A robot's head nods about a level axis. This part passes the servo's torque to the plate that carries the face.

- Datum: the nodding axis at the robot's middle, with x to its left, y backward and z up.
- Servo horn: flat face at x = 20, centred on the axis, with four M2.5 threads on a 12 mm square.
- Face plate: rear face at y = -53, with M3 threads at x = 39, z = 36 and 54. Their screws go in from behind.
- The neck's inner walls begin 22 mm below the axis. The head nods 20 degrees forward and 25 back.
- Peak torque is 4.5 N m. The head weighs about 1.4 kg, and a bearing on the other side shares its weight.
- Quantity: 20 a year.

Two flat faces at right angles have to be joined, one on the horn and one on the face plate. A single bend in 3 mm 5052 sheet gives both, without tooling.

The upright side lies at x = 20 to 23. Round the axis it ends in a 14 mm radius, so it stays 8 mm above the neck's inner walls at every nod. From there a 28 mm wide arm rises and then runs forward to the flange. The torque acts in the sheet's own plane, where that arm is stiff: 4.5 N m gives about 11 MPa.

The flange turns outward to x = 48. Its two 3.4 mm holes are thus open from behind, clear of the servo. It stands from z = 27 to 63, which leaves 9 mm beyond each screw.

The flange is the weakest place, for there the torque bends the sheet across its plane. If the two screws, 18 mm apart, take all of it, each pulls or pushes with 4,500/18 = 250 N, 13 mm from the bend. Half the flange's height, 18 mm, resists each: 250 x 13/(18 x 3²/6) = 120 MPa. 5052 in temper H32 yields at 160 MPa or more, so 3 mm holds at peak torque, but 2.5 mm would not.

Four 3.1 mm holes take the horn's M2.5 screws. At peak torque each carries 4,500/(4 x 8.5) = 132 N.

The model, in CadQuery:

```python
"""Horn cheek."""

import cadquery as cq

JOINT = dict(face=20, square=12)
TILT_Z = 975
FACE_PLATE_Y, FACE_PLATE_T, CHEEK_T = -56, 3, 3
CHEEK_SCREWS = ((39, 1011), (39, 1029))
CLEAR = {2: 2.3, 2.2: 2.5, 2.5: 2.9, 2.9: 3.3, 3: 3.4, 4: 4.5, 5: 5.5, 6: 6.6}


def bent(inner, front, thickness, radius):
    """The bent sheet: one face runs through the points, and the metal lies to its left."""
    return (
        cq.Workplane("XY")
        .polyline([
            (inner, 14), (inner, front), (48, front),
            (48, front + thickness), (inner + thickness, front + thickness), (inner + thickness, 14),
        ])
        .close()
        .extrude(70, both=True)
        .edges("|Z and <X and <Y")
        .fillet(radius + thickness)
        .edges(cq.selectors.NearestToPointSelector((inner + thickness, front + thickness, 0)))
        .fillet(radius)
    )


def cheek():
    """One side of the tilt yoke, with a flange for the face plate."""
    inner, front = JOINT["face"], FACE_PLATE_Y + FACE_PLATE_T
    low, top = CHEEK_SCREWS[0][1] - 9 - TILT_Z, CHEEK_SCREWS[1][1] + 9 - TILT_Z
    outline = (
        cq.Workplane("YZ")
        .moveTo(-14, 0)
        .threePointArc((0, -14), (14, 0))
        .lineTo(14, top - 14)
        .lineTo(0, top)
        .lineTo(front - 1, top)
        .lineTo(front - 1, low)
        .lineTo(-24, low)
        .lineTo(-14, low - 10)
        .close()
        .extrude(60)
    )
    screws = (
        cq.Workplane("XZ", origin=(0, front, 0))
        .pushPoints([(x, z - TILT_Z) for x, z in CHEEK_SCREWS])
        .circle(CLEAR[3] / 2)
        .extrude(-CHEEK_T)
    )
    return bent(inner, front, CHEEK_T, CHEEK_T).intersect(outline).cut(screws)


horn_screws = (
    cq.Workplane("YZ", origin=(JOINT["face"], 0, 0))
    .rect(JOINT["square"], JOINT["square"], forConstruction=True)
    .vertices()
    .circle(3.1 / 2)
    .extrude(CHEEK_T)
)

result = cheek().cut(horn_screws)
```
